- Holds the two main battery sockets of a drone at the tail of its plastic tank.
- Datum: midway between two M4 threads in the tank's level top, 50 mm apart along y. Each has a flush 10 mm metal flange, and may sit 1.5 mm off.
- Battery packs slide past along y; nothing may come nearer to them than x −25 mm.
- Sockets: 33.7 × 17.7 mm bodies, long side level, centred at y ±25, z 18 mm, mouths toward −x. They snap into a 2 mm panel, stand 4 mm in front of it and reach 12 mm behind it.
- Plugging in pushes with about 100 N on one socket.
- Spray and rinse water.
- Quantity: 300 a year.

The sockets need an upright panel and the tank offers a level top, so the part is a sheet angle. The sockets' snaps fix its thickness at 2 mm. Aluminium 5052-H32 bends well at 2 mm radius; it is laser cut, bent once and anodised.

The panel's face stands at x −16 mm. The sockets' mouths then reach x −20 mm, 5 mm short of the packs' way. The foot points away from the packs.

Openings of 34 × 18 mm leave 28 mm of metal across the 96 mm width. Of this, 22 mm lies beside the pushed socket. At the opening's lower edge a 100 N push gives 0.9 N·m / 14.7 mm³ = 61 MPa there.

The foot's holes are 7 mm, which takes up the scatter of the threads, yet they are smaller than the 10 mm flanges, so the bracket bears on metal. Screw heads with washers stand about 6 mm high, and the sockets start at 9 mm. The sockets and their leads reach over the screws, so they go in last.

CAD program (OpenSCAD, mm):

```openscad
// Plug bracket. Its foot points to +y, away from the sockets' mouths.
//
// Here +y is the brief's +x, and +x is the brief's -y. The origin lies on the tank's top at the brief's x -16 mm, in the panel's face.

$fn = 96;
eps = 0.01;

PLATE_T = 2;
FITTING_HOLE = 7;
PLUG_X = 25;
PLUG_UP = 18;
PLUG_SIZE = [34, 18];
PLUG_SCREWS = [[-25, 16], [25, 16]];

function arc(centre, radius, from, to) =
    let (steps = $fn / 4)
    [for (i = [0 : steps])
        let (a = from + (to - from) * i / steps)
        centre + radius * [cos(a), sin(a)]];

// A sheet angle: its foot on z = 0 toward +y, its upright's outer face on y = 0.
module bent_angle(length, height, width, thickness, radius) {
    outer = radius + thickness;
    centre = [outer, outer];
    rotate([90, 0, 90])
        linear_extrude(width, center = true)
            polygon(concat(
                [[length, 0], [length, thickness]],
                arc(centre, radius, 270, 180),
                [[thickness, height], [0, height]],
                arc(centre, outer, 180, 270)
            ));
}

module rounded_rectangle(size, radius) {
    offset(r = radius)
        square([size[0] - 2 * radius, size[1] - 2 * radius], center = true);
}

PLUG_BRACKET = [24, 32, 96, PLATE_T, PLATE_T];

difference() {
    bent_angle(PLUG_BRACKET[0], PLUG_BRACKET[1], PLUG_BRACKET[2], PLUG_BRACKET[3], PLUG_BRACKET[4]);

    for (p = PLUG_SCREWS)
        translate(p)
            cylinder(d = FITTING_HOLE, h = 3 * PLATE_T, center = true);

    for (x = [-PLUG_X, PLUG_X])
        translate([x, PLATE_T + eps, PLUG_UP])
            rotate([90, 0, 0])
                linear_extrude(PLATE_T + 2 * eps)
                    rounded_rectangle(PLUG_SIZE, 1);
}
```
